The wheel driver of an indoor delivery robot must come out downward for service, through a 156 × 96 mm opening in the 4 mm steel base plate. Design the piece that closes this opening from below, carries the driver and draws off its heat. From the opening's centre, the plate has M4 threads at x = ±88, y = ±40. The driver weighs 430 g, has a flat 150 × 90 mm foot that gives off its heat, and is held by M4 screws from above at x = ±70, y = 0, through ears 2.5 mm thick. Axle openings begin at x = ±102 and must stay free. Nothing may hang more than 8 mm below the plate, because the robot crosses door saddles.

A flat sheet does all three jobs. The driver's foot lies on it, and the underside gives the heat to the air below the robot. It is laser-cut from 3 mm galvanised steel, which needs no tooling and no paint between driver and sheet.

At 196 × 108 mm it overlaps the opening by 20 mm at the ends, where the four screws sit, and by 6 mm along the sides. Its ends stop 4 mm short of the axle openings.

The four plate holes are 4.5 mm, for M4 with play. The two driver holes are tapped M4 in the sheet itself, and 3 mm gives about four threads, enough for 430 g. No loose nuts are needed, and driver and hatch come down as one. With its screws it hangs 5.5 mm below the plate.

CAD program (build123d, mm):

```python
"""Driver hatch."""

from functools import cache
from build123d import *

sides = (-1, 1)
clear = {3: 3.4, 4: 4.5, 5: 5.5, 6: 6.6}  # ISO 273 medium
medium = 3
hatch_screws = [(a * 88, b * 40) for a in sides for b in sides]
driver_at, driver_size = (0, 0), (150, 90, 32)


def ears(size, at=(0, 0)):
    """The two fixing holes of a boxed unit."""
    return [(at[0] + s * (size[0] / 2 - 5), at[1]) for s in sides]


def discs(plane, points, d):
    with BuildSketch(plane) as sketch:
        with Locations(*points):
            Circle(d / 2)
    return sketch.sketch


def panes(plane, *spans, r=0):
    """Rectangles, each as (left, right, bottom, top)."""
    with BuildSketch(plane) as sketch:
        for u0, u1, v0, v1 in spans:
            with Locations(((u0 + u1) / 2, (v0 + v1) / 2)):
                RectangleRounded(abs(u1 - u0), abs(v1 - v0), r) if r else Rectangle(abs(u1 - u0), abs(v1 - v0))
    return sketch.sketch


def drill(plane, points, d, reach=5):
    """Holes that reach so far to both sides of the plane."""
    extrude(discs(plane, points, d), reach, both=True, mode=Mode.SUBTRACT)


@cache
def make_driver_hatch():
    """Carries and cools the wheel driver."""
    with BuildPart() as hatch:
        extrude(panes(Plane.XY, (-98, 98, -54, 54), r=6), medium)
        drill(Plane.XY, hatch_screws, clear[4])
        drill(Plane.XY, ears(driver_size, driver_at), 4)
    return hatch.part


result = make_driver_hatch()
```
